Design the leg for a garage parts washer: four alike per washer, 80,000 a year. It stands on a level floor among splashes and knocks, and carries the tub above and a storage shelf below.

Heights are from the floor; distances across are from the outer corner of the stand.

- The tub's underside is at 575 mm.
- A bracket under the tub, 38 mm high, fits inside the leg. Each of its two faces has holes for M6 screws at 20 and 58 mm across, 552 mm high. Its outer corner radius is 4 mm.
- The shelf's flanges lie against the leg's inner faces from 234 to 261 mm high, with one M6 hole per face at 39 mm across, 246 mm high.
- The loaded washer weighs 1,040 N. When it rocks on two legs, each takes 520 N.

An angle suits this leg because bracket and shelf both meet it on two faces at right angles. I use 1.2 mm DC01, with 72 mm faces. Below the bracket's screws, the weakest section is at the shelf holes, about 150 mm², so 520 N gives 3.5 MPa. Knocks matter more than weight.

Each face therefore has two ribs, 1.5 mm deep and about 508 mm long. They bulge outward, which leaves the inner faces free to seat the shelf, and end 8 mm below the bracket. The shelf screws pass between them.

At the floor, each face turns in as a 15 mm foot, so the leg does not stand on a cut edge. The leg is 574 mm high and stays 1 mm clear of the tub.

One V-shaped press die forms corner, ribs and feet together; trimming and piercing follow. The six holes are 7.5 mm for M6 screws. Powder coating protects the steel.

The model, in OpenSCAD:

```openscad
// Leg.

$fn = 96;
eps = 0.01;

STAND_H = 575;
LEG_H = STAND_H - 1;
LEG_W = 72;
LEG_T = 1.2;
LEG_R = 3;
LEG_FOOT = 15;
BOLT_ROWS = [20, 58];
BOLT_DROP = 23;
BOLT_HOLE = 7.5;
SHELF_ROW = (BOLT_ROWS[0] + BOLT_ROWS[1]) / 2;
SHELF_BOLT_Z = 246;
LEG_HOLES = [
    for (row = BOLT_ROWS) [row, STAND_H - BOLT_DROP],
    [SHELF_ROW, SHELF_BOLT_Z]
];
RIB_L = 516;
RIB_R = 9;
RIB_H = 1.5;
RIB_Z = 275;
TAB_GAP = 2;  // from an angle's bend to its end tabs

function arc(centre, r, from, to) = [
    for (i = [0 : $fn / 4])
        let (a = from + (to - from) * i / ($fn / 4))
            centre + r * [cos(a), sin(a)]
];

// The section of a sheet bent at the origin, with arms along x and y.
module bent(x, y, t, radius) {
    centre = [radius + t, radius + t];
    polygon(concat(
        [[x, 0], [x, t]],
        arc(centre, radius, 270, 180),
        [[t, y], [0, y]],
        arc(centre, radius + t, 180, 270)
    ));
}

// A round-ended bar along z, sunk to a depth below y = 0.
module bead(length, radius, depth) {
    end = length / 2 - radius;
    translate([0, radius - depth, 0])
        rotate_extrude()
            polygon(concat(
                arc([0, -end], radius, -90, 0),
                arc([0, end], radius, 0, 90)
            ));
}

// The same thing on both faces of an angle.
module both_faces() {
    children();
    mirror([1, -1, 0]) children();
}

// An upright angle with a mitred tab turned in at the foot of each face.
module angle_iron(width, height, t, radius, tab) {
    root = radius + t + TAB_GAP;
    run = tab - 3 * t;
    both_faces()
        intersection() {
            rotate([90, 0, 90])
                linear_extrude(width + eps)
                    bent(tab, 3 * t + eps, t, t);
            translate([0, 0, -eps])
                linear_extrude(3 * t + 3 * eps)
                    polygon([
                        [root, 0], [width, 0], [width, 3 * t],
                        [width - run, tab], [root + run, tab], [root, 3 * t]
                    ]);
        }
    translate([0, 0, 3 * t])
        linear_extrude(height - 3 * t)
            bent(width, width, t, radius);
}

// The raised back of a rib, rooted halfway into the sheet.
module rib_back() {
    intersection() {
        bead(RIB_L + 2 * LEG_T, RIB_R + LEG_T, RIB_H + LEG_T);
        translate([-RIB_R, -RIB_R - LEG_T / 2, -RIB_L])
            cube([2 * RIB_R, RIB_R, 2 * RIB_L]);
    }
}

difference() {
    union() {
        angle_iron(LEG_W, LEG_H, LEG_T, LEG_R, LEG_FOOT);
        // Two long ribs in each face of a leg.
        both_faces()
            for (row = BOLT_ROWS)
                translate([row, LEG_T, RIB_Z]) rib_back();
    }
    both_faces() {
        for (row = BOLT_ROWS)
            translate([row, LEG_T, RIB_Z]) bead(RIB_L, RIB_R, RIB_H);
        for (p = LEG_HOLES)
            translate([p[0], 0, p[1]])
                rotate([90, 0, 0])
                    cylinder(d = BOLT_HOLE, h = 2 * (LEG_T + eps), center = true);
    }
}
```
